- Carries a server's identity label, hidden until someone pulls it out of the front.
- Datum: x from the left side, y back from the front face, z up from the underside.
- Fills a corner of the front: x 0 to 15.1, z 134.7 to 180.7, back to a 1 mm steel wall at y = 18.
- The wall has a window, x 1 to 3.5, z 139.2 to 166.8, with free space behind it from x = 1 to 4, down to z = 135 and back to y = 75.
- The window is open at the wall's left edge. The tab goes in there from the side; then the front slides into the chassis, whose 1 mm steel side (x 0 to 1) closes the window.
- Label 25 x 22 mm, fully readable when out.
- Must stay shut by itself, come out with one finger at under 10 N, and not fall out.
- 50,000 a year; no paint.

One PC-ABS moulding combines finger grip, label card, catch and stop.

The head is 14.8 wide and leaves 0.3 to its surroundings. A scoop in its right side takes the finger, and the back is hollowed to leave about 2 mm between hollow and scoop.

The scoop's floor has a lip at the front to pull on, 2 mm thick and 1.5 mm high. Without it, the finger can only press sideways and drag. With friction of about 0.5 at the finger and 0.3 where the card then rubs on steel, the catch's 2 N needs 2 / (0.5 - 0.3) = 10 N of press, and a greasy finger slips.

The scoop runs 11 mm back from the front, as 7 mm leaves only 5 mm behind the lip, too little for a fingertip about 10 mm thick. Resting on the floor, such a fingertip meets the lip's edge at about 45°. Even with no friction at the finger, 0.7 of its force then pulls and 0.7 presses the card on the steel, so the catch needs 2 / (0.7 - 0.3 x 0.7) ≈ 4 N, under the 10 N allowed. Under the floor, 2.3 mm of plastic remains.

A card 2 mm thick and 27 high runs back through the steel window. After 45 mm of travel a foot at its end meets the wall, so the tab cannot fall out. By then 27 mm of card stands clear of the front, with 23.7 mm of height above the catch for the label.

The catch is cut from the card's lower edge: a tongue 1.8 deep with a 1.1 mm bump just behind the wall. The bump must rise 0.8 mm to pass. Over 14.3 mm of tongue that strains the plastic 3 x 0.8 x 1.8 / (2 x 14.3²) ≈ 1 % and takes about 2 N.

The part in CadQuery (millimetres):

```python
"""Pull tab."""

import cadquery as cq

HEIGHT = 180.7
FRONT = 18
THICK = 1.0
DRAFT = 0.7
TAB_WIDTH, TAB_Z, TAB_STROKE = 14.8, 135, 45
CARD_X, CARD_Z = (1.25, 3.25), (139.5, 166.5)  # the tab's label card
DETENT_Y, DETENT, DETENT_RISE = 35, 1.8, 1.1  # root, depth and bump of the card's sprung edge


def side(x):
    return cq.Workplane("YZ").workplane(offset=x)


end = FRONT + THICK + TAB_STROKE

outline = (
    cq.Sketch()
    .polygon([(0, TAB_Z), (FRONT, TAB_Z), (FRONT, HEIGHT), (0, HEIGHT), (0, TAB_Z)])
    .vertices("<X and <Y")
    .fillet(1)
    .reset()
    .vertices("<X and >Y")
    .fillet(4)
    .reset()
)
tab = side(0).placeSketch(outline).extrude(TAB_WIDTH, taper=DRAFT)

scoop = (
    side(TAB_WIDTH)
    .polyline([(-1, 138.3), (11, 141), (11, 167), (-1, 169.3)])
    .close()
    .extrude(2.3 - TAB_WIDTH, taper=1)
    .faces("<X")
    .edges(">Y")
    .fillet(4)
)
# The scoop's cut spares a lip at the front, for the finger to pull on
lip = (
    side(2)
    .polyline([(-2, TAB_Z), (2, TAB_Z), (2, HEIGHT), (-2, HEIGHT)])
    .close()
    .extrude(3.8 - 2, taper=1)
)
tab = tab.cut(scoop.cut(lip))

# The hollow in the head's back, in two cuts: an upright one, and one at the top that reaches further forward and has a sloping underside
pocket_depth = CARD_X[1] - TAB_WIDTH
upright = (
    side(TAB_WIDTH)
    .polyline([(13, TAB_Z + 2), (FRONT + 1, TAB_Z + 2), (FRONT + 1, HEIGHT - 2), (13, HEIGHT - 2)])
    .close()
    .extrude(pocket_depth, taper=DRAFT)
)
slope = (169.5 - 171) / (9 - 2)
head_outline = (
    cq.Sketch()
    .polygon([
        (2, 171),
        (FRONT + 1, 171 + slope * (FRONT + 1 - 2)),
        (FRONT + 1, HEIGHT - 2),
        (2, HEIGHT - 2),
        (2, 171),
    ])
    .vertices("<X and >Y")
    .fillet(2)
    .reset()
)
head = side(TAB_WIDTH).placeSketch(head_outline).extrude(pocket_depth, taper=DRAFT)
tab = tab.cut(upright).cut(head)

low, high = CARD_Z
tip, over = FRONT + THICK, low + DETENT
card = (
    side(CARD_X[0])
    .polyline([
        (FRONT - 1, over + 1.5),
        (DETENT_Y, over + 1.5),
        (DETENT_Y, over),
        (tip, over),
        (tip, low),
        (tip + 1.7, low - DETENT_RISE),
        (tip + 4.5, low),
        (end, low),
        (end, low - 3),
        (end + 6, low - 3),
        (end + 6, high),
        (FRONT - 1, high),
    ])
    .close()
    .extrude(CARD_X[1] - CARD_X[0])
    .edges("|X and >Y")
    .fillet(1)
    .edges("|X")
    .edges(cq.selectors.BoxSelector((0, DETENT_Y - 0.1, over - 0.1), (5, DETENT_Y + 0.1, over + 1.6)))
    .fillet(0.6)
)

result = tab.union(card)
```
